This part joins a glass lifting head to a crane's boom: lugs for the boom's pins on its back, the head's bracket on its front. It should come off with the lugs when another boom is used.

Datum: the centreline, at the height of the lower boom pin.

- Lugs: two, 15 mm thick, inner faces 90 mm apart, from 60 mm below the datum to 210 mm above.
- Bracket: a 15 mm plate, 260 mm wide, from -80 to +155 mm. Eight M12 x 35 bolts of class 10.9 come through it from the front on 2.5 mm washers, at (±108, -55), (±108, 30), (±108, 120) and (±27, 125). There is no room for nuts behind.
- A control connector with an M16 x 1.5 stem at (85, 205).
- Load: 11 kN of weight and 13 kNm that tips the head forward.
- Keep it light; outdoors; 40 a year.

With no room for nuts, the plate itself must hold the threads. The bolts have 35 - 15 - 2.5 = 17.5 mm left, so 20 mm of S355 gives them almost one and a half diameters.

The moment tips the bracket about its lower edge. The top bolts sit 205 mm above that edge and see about 14 kN each, well within an M12 of class 10.9. Each outer row pulls 23 kN in all, 48 mm outside its lug. Over the 175 mm that the row spans, this bends the plate to about 95 N/mm².

The outline is 300 x 345 mm with 20 mm corners. It frames the bracket and reaches up past it to carry the connector. Between the lugs little force flows, so a window of 70 x 130 mm takes out 1.3 kg.

Outline and window are laser cut. The threads are drilled and tapped in a jig after the lugs are welded on, and masked for painting.

The model, in FreeCAD:

```python
"""Boom plate, drawn lying on its back: x is across and y is up, with the datum (the lower boom pin's height) at y = 1085. The lugs go on the face z = 0, the bracket on z = 20."""

import FreeCAD as App
import Part
from FreeCAD import Vector

BACK_BOLTS = [*((x, z) for x in (-108, 108) for z in (1030, 1115, 1205)), (-27, 1210), (27, 1210)]
MOUNT_T, MOUNT_HALF, MOUNT_Z, SOCKET_AT = 20, 150, (985, 1330), (85, 1290)


def upright(half, z, r, thickness):
    block = Part.makeBox(2 * half, z[1] - z[0], thickness, Vector(-half, z[0], 0))
    corners = [e for e in block.Edges if e.BoundBox.ZLength > thickness / 2]
    return block.makeFillet(r, corners)


def holes(d, places):
    return [Part.makeCylinder(d / 2, 31, Vector(x, y, -1)) for x, y in places]


mount = upright(MOUNT_HALF, MOUNT_Z, 20, MOUNT_T)
window = upright(70 / 2, (1110 - 130 / 2, 1110 + 130 / 2), 25, MOUNT_T)  # lightening window
mount = mount.cut(window)
mount = mount.cut(holes(12, BACK_BOLTS))  # M12
mount = mount.cut(holes(16, [SOCKET_AT]))  # M16 x 1.5

result = mount
Part.show(result)
```
